We need the cross ribs of a welded machine bed 3.5 m long. Each rib stands upright between the two side plates, whose inner faces are 980 mm apart, and is welded to both. On its top edge, 560 mm above the floor, lie the bed's shoulders and trough floor, all in one plane. Cables pass under the bed, so stay at least 150 mm above the floor.

A table runs on rails 15 mm inside the side plates' inner faces. Each of its guide blocks presses down with up to 4 kN, and the rib must keep shoulders and sides from tilting inward. Mass matters, as the whole machine is moved by forklift. The finished bed is painted. Quantity: 720 a year.

The rib has to hold two sides square and support a flat top; little load crosses its middle. A flat plate of S235, cut by laser, does that and welds well to the bed.

It is 980 wide, to fill the space between the sides, and 398 high, which puts its lower edge 162 above the floor. At 8 mm thick, the 100 mm upright beside each side plate takes the rail's offset easily: 4000 N × 20 mm to the plate's middle gives 80 N m, or 6 MPa.

Two windows of 340 x 240 take out the idle middle. They save 9.9 kg a rib and leave 14.6 kg. A 100 mm post stays between them under the trough, and 79 mm bands stay above and below. The windows' corners have a radius of 60, so no sharp notch sits where the frame bends.

The part in FreeCAD (millimetres):

```python
"""Rib, drawn lying flat: x runs across the bed and y upward, from the plate's middle, 361 above the floor."""

import FreeCAD as App
import Part
from FreeCAD import Vector

BED_W, WALL = 1000, 10
SHOULDER_Z = 620
BELLY_Z = 162
INNER_W = BED_W - 2 * WALL
SHOULDER_H = 60
RIB_TOP = SHOULDER_Z - SHOULDER_H
RIB_T, RIB_WINDOW, RIB_R, RIB_APART = 8, (340, 240), 60, 440


def make_rib():
    height = RIB_TOP - BELLY_Z
    piece = Part.makeBox(INNER_W, height, RIB_T, Vector(-INNER_W / 2, -height / 2, 0))

    w, h = RIB_WINDOW
    window = Part.makeBox(w, h, RIB_T, Vector(-w / 2, -h / 2, 0))
    corners = [e for e in window.Edges if e.BoundBox.ZLength > RIB_T / 2]
    window = window.makeFillet(RIB_R, corners)

    for x in (-RIB_APART / 2, RIB_APART / 2):
        piece = piece.cut(window.translated(Vector(x, 0, 0)))
    return piece


result = make_rib()
Part.show(result)
```
